- Keeps an actuator's rod eye centred between two levers, one spacer on each side.
- Runs on a 16 mm hardened pin, ground to 15.96.
- Gap to fill on each side: 10.2 mm, from lever face to eye face.
- The eye has a bronze bush, 22 outside. Its flat faces are about 24 wide and end 16 mm beyond the pin's axis; the lever's end is rounded at 18.
- The eye turns about 100° against the levers with each tip of the load, slowly.
- Only light side force; the pin carries the thrust.
- No greasing in service; wiped with detergent.
- 120 a year.

This ring only has to fill a gap and rub gently, so I turn it from acetal. It slides on steel without grease, does not mark the lever and ignores detergent.

A length of 10 mm leaves 0.2 a side: the eye stays central, but nothing pinches when the levers are drawn together. The 16.2 mm bore slips over the pin freely. The outside is 26 mm, so the ring reaches past the 22 mm bush onto the eye's solid face, yet stays inside the lever's rounded end. All four edges have a 0.5 mm chamfer, so it can be slid in from either side and the pin finds its way through.

CAD program (CadQuery, mm):

```python
"""Rod spacer."""

import cadquery as cq

LEAD_IN = 0.5
ROD_SPACER_BORE, ROD_SPACER_D, ROD_SPACER_L = 16.2, 26, 10


def make_ring(bore, outside, length):
    return (
        cq.Workplane("XY")
        .circle(outside / 2)
        .circle(bore / 2)
        .extrude(length)
        .edges("%CIRCLE")
        .chamfer(LEAD_IN)
    )


result = make_ring(ROD_SPACER_BORE, ROD_SPACER_D, ROD_SPACER_L)
```
